A hollow iron casting on an industrial robot has a 44 mm hole in its side, left by the core. It needs a cover that keeps out dust and coolant splash and can be taken off for inspection.
- Datum: the hole's centre, seen from outside, in mm, right and up positive.
- The casting is tapped M6 at (24, 58), (26, -45) and (-30, -40).
- Its flat face ends 36 to the right of the centre. At the upper left it ends along an edge that rises at 60 degrees and passes 39 from the centre. Below, it ends 56 under the centre, where the casting steps outward.
- The face is raw and painted. A foam gasket of the cover's outline lies between, 3 thick and squeezed to 2.
- No load but the screws and a knock in service.
- 1,500 a year.

The cover only has to press a gasket evenly, so a flat plate does it. I cut it by laser from 3 mm S235, which needs no tool for this odd outline, then tumble it to break the edges and powder-coat it.

The outline follows the casting's flat face: 75 mm wide and 124 mm high, with the upper left corner cut away along the slanting edge. That leaves at least 13 mm of plate round the 44 mm hole for the gasket to seal on.

Three 6.6 mm holes clear the M6 screws. Each centre is 9 mm or more from the edge, so a 10 mm screw head lies wholly on the plate. The corners are rounded by 4 and 6 mm.

CAD program (CadQuery, mm):

```python
"""Tower plate. Seen from outside, x points right and y up; the centre of the casting's hole is at (86, 486). z = 0 lies on the gasket."""

import cadquery as cq

SHEET = 3
TOWER_PLATE = [(46, 432), (121, 432), (121, 554), (86, 556), (46, 488)]
TOWER_SCREWS = [(110, 544), (112, 441), (56, 446)]

result = (
    cq.Workplane("XY")
    .polyline(TOWER_PLATE)
    .close()
    .extrude(SHEET)
    .edges("|Z and (<X or <Y or >Y)")
    .fillet(4)
    .edges(cq.selectors.NearestToPointSelector((121, 554, SHEET / 2)))
    .fillet(6)
    .faces(">Z")
    .workplane(origin=(0, 0, 0))
    .pushPoints(TOWER_SCREWS)
    .hole(6.6)
)
```
